A load path is needed in the hull of an outdoor robot: the actuator that raises its arm pushes on two lugs at the deck, and this part must carry the thrust to both hull walls.

Datum: hull midplane, underside of the deck, and the axis of the actuator's pin.
- The aluminium walls' inner faces lie 133 mm either side of the midplane.
- The 5 mm aluminium deck lies on top. It is flat from 40 mm behind the pin, where a hatch opens, to 77 mm ahead, where it bends down.
- The two lugs, 6 mm aluminium with 30 mm between them, are centred 52 mm to the right. They stand on this part from 18 mm behind the pin to 52 mm ahead. The pin is 46 mm above the deck's underside.
- Thrust is 6 kN, forward and up to 26° downward.
- Battery terminals pass 29 mm below the deck and need insulation above them.
- 25 a year.

The part has to span 266 mm in little height, so I use a flat bar, 100 mm wide and 15 mm thick. It leaves 14 mm above the terminals for insulation. It runs from 30 mm behind the pin to 70 mm ahead, which holds the lugs' feet and stays clear of both hatch and bend.

The downward part of the thrust is 6 × sin 26° = 2.6 kN. At 52 mm off centre it gives 2,600 × 185 × 81 / 266 = 146 N m. The section modulus is 100 × 15² / 6 = 3,750 mm³, so bending reaches 39 MPa. The forward part acts across the 100 mm width, where the bar is far stiffer. As the pin stands above the bar, it also twists it; the deck shares that twist once it is welded to bar and lugs. This joint deserves a load test, because welding softens the alloy.

5052 plate welds to the hull's other aluminium. A plain rectangle needs only laser cutting.

The model, in CadQuery:

```python
"""Deck beam. Carries the shoulder actuator's thrust to both sides.

x = 0 is the hull's midplane and y points forward. The actuator's pin lies at y = 106, and the deck's underside at z = 15, the bar's top.
"""

import cadquery as cq

HULL_IN = 133
DECK_BEAM = (76, 176)
DECK_BEAM_T = 15

result = (
    cq.Workplane("XY", origin=(0, sum(DECK_BEAM) / 2, 0))
    .rect(2 * HULL_IN, DECK_BEAM[1] - DECK_BEAM[0])
    .extrude(DECK_BEAM_T)
)
```
